A toy robot stands on a base whose front is dressed as a foot. When the robot folds into a car, its torso comes down on this cover. Heights are from the ground, lengths from the front wheels' axis, widths from the middle.

- Chassis floor: top at 10.8. Tapping screws, 2.6 × 8, come up from below at 23 wide, 19.2 ahead, and 24.5 wide, 20 behind; their seats are 14.5 high, on towers 8.3 across, and 6 of each screw stands above its seat. Lips on the floor, 28.1 to 29.3 wide, 2 high, from 10 ahead to 14 behind, locate the cover from inside.
- Chassis blocks: 14.2 to 27 wide, 3.8 each way along, top at 27.6.
- 3 mm wheel pins leave both sides 24 high. The hubs begin 31.5 out.
- The folded shins, 24.6 to 31.2 wide, must stop 35 high above the axis, with 28 N in all. From 4 to 27 behind it, caps on the shins hang down to 32.2 high and reach in to 23.5 wide; their front edge slants, and up to 27 wide they begin only 5.4 behind.
- Ahead of the axis the folded torso leaves 42 height between 11.5 and 24.5 wide, and 36 nearer the middle.
- A lamp strip, 42 × 9, lies 12 behind, 26 high; its light must show.
- Gear case and legs need the rear open.
- Indoor use, falls from tables; 100,000 a year.

The 28 N stop load settles the inside; the rest is a styled shell. I mould it in ABS with 1.6 mm walls, drawn straight up.

A thin deck would bend under the shins. So on each side a rib, 2.2 mm thick and 10 mm long, passes through the deck above the wheel axis. Its top is 34.97 mm high. Its foot ends at 27.65 mm, 0.05 mm above the chassis block, so the force goes down into the block almost at once.

The wheel pins pass through slots that are open at the bottom. They need no side cores, and the cover can be lowered into place.

Four posts reach down to the screw seats at 14.5 mm, with 2.1 mm pilot holes. The toes rise to 41.2 mm, which leaves 0.8 mm under the folded torso, and the grille between them stays below 35 mm. A window in the sloping instep lets the lamps show. The rear is cut away for gear case and legs.

A solid grille block would be 4.2 mm thick without its ribs, and solid prongs on the toes about 5 mm at the inner ones, 3 to 4 mm at the outer ones. They would sink and slow the moulding. So the block and the inner prongs are cored from below to 1.6 mm walls, which grow to about 2.5 mm only where a prong runs into the back of its toe. The outer prongs are too narrow for a core. They are blades, 1.6 mm thick at the foot, that carry on the outer walls of the toes.

The model, in CadQuery:

```python
"""Foot cover. x to the toy's left, y backward, z up from the ground; the front wheels' axis lies at y = -137."""

import math
from itertools import combinations
import cadquery as cq

WALL = 1.6
DRAFT, CORE_DRAFT = 0.8, 0.55  # degrees, on walls and on core pins
PILOT = 2.1
BOSS = 5.5
HEAD_ROOM = 5.8
WHEEL_R = 24
ROLLER_AXLE = (-137, WHEEL_R)
LIFT_AXIS = (-88, 27)
RAIL = [(-88, 32.4), (-80.8, 37), (-80, 52), (-80, 104), (-68, 103.5), (-62.5, 92), (-62.5, 52), (-68, 33), (-84, 23.3)]
DECK_Z = 30.8
FOOT = [(31.2, -100, 10.8), (31.2, -152, 10.8), (26, -158, 10.8), (30.8, -100, 28.2), (30.8, -151.7, 26.5), (25.8, -157.6, 25), (28.5, -100, DECK_Z), (28.2, -150.6, DECK_Z), (23.4, -155.8, DECK_Z)]
INSTEP = [(18.6, -144, 20), (18.6, -93.7, 20), (7.5, -142, 31), (9.5, -94.2, 48), (18, -141, 29), (18, -94.1, 42)]
LEDGE = [(13, -101, 30), (13, -93.3, 30), (11, -100, 45), (8, -95.4, 51), (8, -93.7, 51), (12.4, -93.6, 47)]
TOE = [(11.1, -155.2, 20), (23.3, -155.2, 20), (11.4, -155, DECK_Z), (23, -155, DECK_Z), (11.8, -148.4, 41.2), (22.4, -148.4, 41.2), (11.8, -143.5, 41.2), (22.4, -143.5, 41.2),
       (11.1, -128, 20), (23.3, -128, 20), (11.5, -129, 35), (22.8, -129, 35)]
TOE_PRONGS, PRONG_Z = ([(11.9, -145), (15.1, -145), (15.1, -130), (8.6, -129)], [(20.9, -145), (22.5, -145), (23.2, -126.5), (21.6, -127.1)]), 40.6  # in plan; the outer one is a blade
PRONG_CORE = [(12.7, -141), (13.5, -141), (13.5, -131.4), (10.7, -131)]  # hollows the inner prong, and runs into the room in the toe
RIDGE = [(13.4, -134.4, 20), (20.6, -134.4, 20), (13.4, -108, 20), (21.4, -108, 20), (14.2, -134, 39.4), (19.8, -134, 39.4), (14.3, -132.6, 40.8), (19.7, -132.6, 40.8), (15.4, -112, 46), (20.4, -112, 46)]
ARCH = [(9, -116, 20), (14, -123, 20), (23.2, -122, 20), (23.2, -96, 20), (9, -96, 20), (11.6, -110, 45.6), (15, -117.5, 45), (20.6, -117.5, 45), (22.6, -110, 47.4), (21, -102.5, 49), (14.6, -102.5, 48.4)]
ANKLE_STEP = [(14, -108, 30), (23, -108, 30), (14, -80, 30), (23, -80, 30), (14.6, -103, 44), (22.7, -103, 44), (15.4, -95.6, 51.6), (22.5, -95.6, 51.6), (15.4, -94, 52.8), (22.5, -94, 52.8), (15.4, -81, 52.8), (22.5, -81, 52.8)]
HORN = [(14.8, -93, 40), (22.7, -93, 40), (14.8, -82, 40), (22.7, -82, 40), (15.3, -92, 53), (22.5, -92, 53), (15.5, -86, 60.6), (22.3, -86, 60.6), (15.5, -84.6, 60.6), (22.3, -84.6, 60.6)]
FOOT_LAMP = [(6.2, -124.5), (4.4, -117), (5, -110)]
FOOT_LOUVRES = ((-107, 9), (-104, 8.2), (-101, 7.2))  # y and half width
TOE_GRILLE, TOE_GRILLE_RIBS = (3.2, -154, -141, 33.4), 4  # half width, front, back and top of the block between the toes
FOOT_SCREWS, FOOT_SEAT = [(23, -156.2), (24.5, -117)], 14.5
AXLE_BLOCK = (14.2, 27, 3.8, 27.6)  # for a roller wheel's pin: inner and outer x, half length, top
SHIN_REST = (24.8, 27, 5)  # the ribs over the blocks that the shins lie on in the car: x, x, half length
SHIN_FRONT_Z = LIFT_AXIS[1] + RAIL[2][0] - LIFT_AXIS[0]  # where this face lies in the car


def tan(degrees):
    return math.tan(math.radians(degrees))


def spot(axis, uv, level):
    """The point of an outline that is seen along the axis: (y, z) along x, (x, y) along z."""
    u, v = uv
    return cq.Vector(*{"x": (level, u, v), "z": (u, v, level)}[axis])


def on_line(ends, u):
    """The point at u of the line through two points."""
    (u0, v0), (u1, v1) = ends
    return u, v0 + (v1 - v0) * (u - u0) / (u1 - u0)


def rect(u0, u1, v0, v1):
    return [(u0, v0), (u1, v0), (u1, v1), (u0, v1)]


def whole(half):
    """A half outline and its mirror image."""
    return [*half, *[(-u, v) for u, v in reversed(half) if u]]


def twin(points):
    return [*points, *[(-x, y, z) for x, y, z in points if x]]


def both(*shapes):
    return [*shapes, *[shape.mirror("YZ") for shape in shapes]]


def group(*shapes):
    """A workplane that holds the shapes."""
    return cq.Workplane().newObject(shapes)


def inset(outline, by):
    points = [complex(*p) for p in outline]
    turn = 1j * math.copysign(1, sum((a.conjugate() * b).imag for a, b in zip(points, points[1:] + points[:1])))
    normals = [turn * (b - a) / abs(b - a) for a, b in zip(points, points[1:] + points[:1])]
    moved = [p + by * (m + n) / (1 + (m.conjugate() * n).real) for p, m, n in zip(points, normals[-1:] + normals, normals)]
    return [(p.real, p.imag) for p in moved]


def closed(rings):
    faces = [cq.Face.makeFromWires(cq.Wire.makePolygon(ring, close=True)) for ring in rings]
    return cq.Solid.makeSolid(cq.Shell.makeShell(faces))


def prism(axis, outline, root, tip, draft=DRAFT):
    """The outline at root, narrowing by its draft toward tip."""
    a = [spot(axis, p, root) for p in outline]
    b = [spot(axis, p, tip) for p in inset(outline, abs(tip - root) * tan(draft))]
    return closed([a, b, *[(a[k - 1], a[k], b[k], b[k - 1]) for k in range(len(a))]])


def post(axis, at, d, root, tip, draft=DRAFT):
    """A round boss that is d across at its tip and grows toward its root."""
    length = abs(tip - root)
    return cq.Solid.makeCone(d / 2 + length * tan(draft), d / 2, length, spot(axis, at, root), spot(axis, (0, 0), tip - root))


def pilot(axis, at, mouth, deep, d=PILOT):
    """The blind hole for a tapping screw, with its lead-in."""
    way = math.copysign(1, deep)
    return post(axis, at, d - 2 * abs(deep) * tan(CORE_DRAFT), mouth - way, mouth + deep, CORE_DRAFT).fuse(post(axis, at, d - 0.2, mouth - 0.1 * way, mouth + 0.6 * way, 30))


def side_of(point, normal):
    normal = normal.normalized()
    return normal, normal.dot(point)


def facets(planes, wall=0.0, open_to=None):
    """The convex body behind the planes; with wall, the room inside it, which runs out through the face that looks open_to."""
    planes = [(n, d + 1 if wall and open_to and n.dot(cq.Vector(*open_to)) > 0.9999 else d - wall) for n, d in planes]
    rings = []
    for k, (normal, far) in enumerate(planes):
        face = cq.Plane(normal * far, normal=normal)
        ring = [face.toWorldCoords(corner) for corner in rect(-900, 900, -900, 900)]
        for n, d in planes[:k] + planes[k + 1:]:
            over, kept = [n.dot(p) - d for p in ring], []
            for i, p in enumerate(ring):
                if over[i - 1] * over[i] < 0 and min(abs(over[i - 1]), abs(over[i])) > 1e-8:
                    kept.append(ring[i - 1] + (p - ring[i - 1]) * (over[i - 1] / (over[i - 1] - over[i])))
                if over[i] <= 1e-8:
                    kept.append(p)
            ring = kept
        if len(ring) > 2:
            rings.append(ring)
    return closed(rings)


def gem(points, wall=0.0, open_to=None):
    """The faceted body with these corners."""
    points, planes = [cq.Vector(*p) for p in points], []
    for a, b, c in combinations(points, 3):
        normal = (b - a).cross(c - a)
        if normal.Length > 1e-6:
            for n, d in (side_of(a, normal), side_of(a, normal * -1)):
                if all(n.dot(p) < d + 1e-7 for p in points) and all(n.dot(m) < 1 - 1e-10 for m, _ in planes):
                    planes.append((n, d))
    return facets(planes, wall, open_to)


def foot_body(depth):
    down = (0, 0, -1)
    return [*[gem(twin(points), depth, down) for points in (FOOT, INSTEP, LEDGE)], *both(*[gem(points, depth, down) for points in (TOE, RIDGE, ARCH, ANKLE_STEP, HORN)])]


def grille(depth):
    """The block between the toes, with a bevelled edge and leaning sides."""
    wide, front, back, top = TOE_GRILLE
    bevel, lean, root = 0.3, 8, DECK_Z - 1
    levels = ((bevel, top), (0, top - bevel), (-(top - bevel - root) * tan(lean), root))
    return gem([(u, v, level) for by, level in levels for u, v in inset(rect(-wide, wide, front, back), by)], depth, (0, 0, -1))


y, z = ROLLER_AXLE
wide, front, back, top = TOE_GRILLE
slope = [point[1:] for point in INSTEP[2:4]]
x0, x1, long = SHIN_REST

cover = (
    cq.Workplane()
    .union(group(*foot_body(0)))
    .union(group(*both(post("z", FOOT_SCREWS[0], 6.4, FOOT_SEAT, 26, 1.5), *[prism("z", plan, DECK_Z - 1, PRONG_Z) for plan in TOE_PRONGS])))
    .union(group(grille(0)))
    .union(group(*[prism("z", rect(0.5 - wide, wide - 0.5, u, u + 1.8), top - 0.5, top + 1.4, 10) for k in range(TOE_GRILLE_RIBS) for u in [front + 0.6 + 3.2 * k]]))
    .union(group(*[prism("z", rect(-half, half, u - 1, u + 1), high - 1.2, high + 1.8, 8) for u, half in FOOT_LOUVRES for _, high in [on_line(slope, u)]]))
    .cut(group(*foot_body(WALL), grille(WALL), *both(prism("z", PRONG_CORE, DECK_Z - 2, PRONG_Z - WALL, CORE_DRAFT))))
    .cut(group(prism("x", [(-109.5, 0), (-108, 33), (-96, 38.8), (-60, 39.8), (-60, 0)], -40, 40, 0)))  # open to the lift
    .union(group(*both(*[prism("z", rect(x0, x1, y - long, y + long), 30, tip) for tip in (SHIN_FRONT_Z - 0.03, AXLE_BLOCK[3] + 0.05)])))
    .cut(group(*both(prism("x", [(y - 2.6, 0), (y - 2, z + 1), (y, z + 2.2), (y + 2, z + 1), (y + 2.6, 0)], 27, 40, 0))))
    .union(group(*both(post("z", FOOT_SCREWS[0], BOSS, DECK_Z, FOOT_SEAT).intersect(gem(twin(FOOT), WALL / 2)), post("z", FOOT_SCREWS[1], BOSS, DECK_Z - 0.8, FOOT_SEAT))))
    .cut(group(*both(post("z", FOOT_SCREWS[0], HEAD_ROOM + 3.2, 5, FOOT_SEAT))))
    .cut(group(*both(*[pilot("z", at, FOOT_SEAT, deep) for at, deep in zip(FOOT_SCREWS, (9, 13.5))]), prism("z", whole(FOOT_LAMP), 30, 50)))
)

result = cover
```
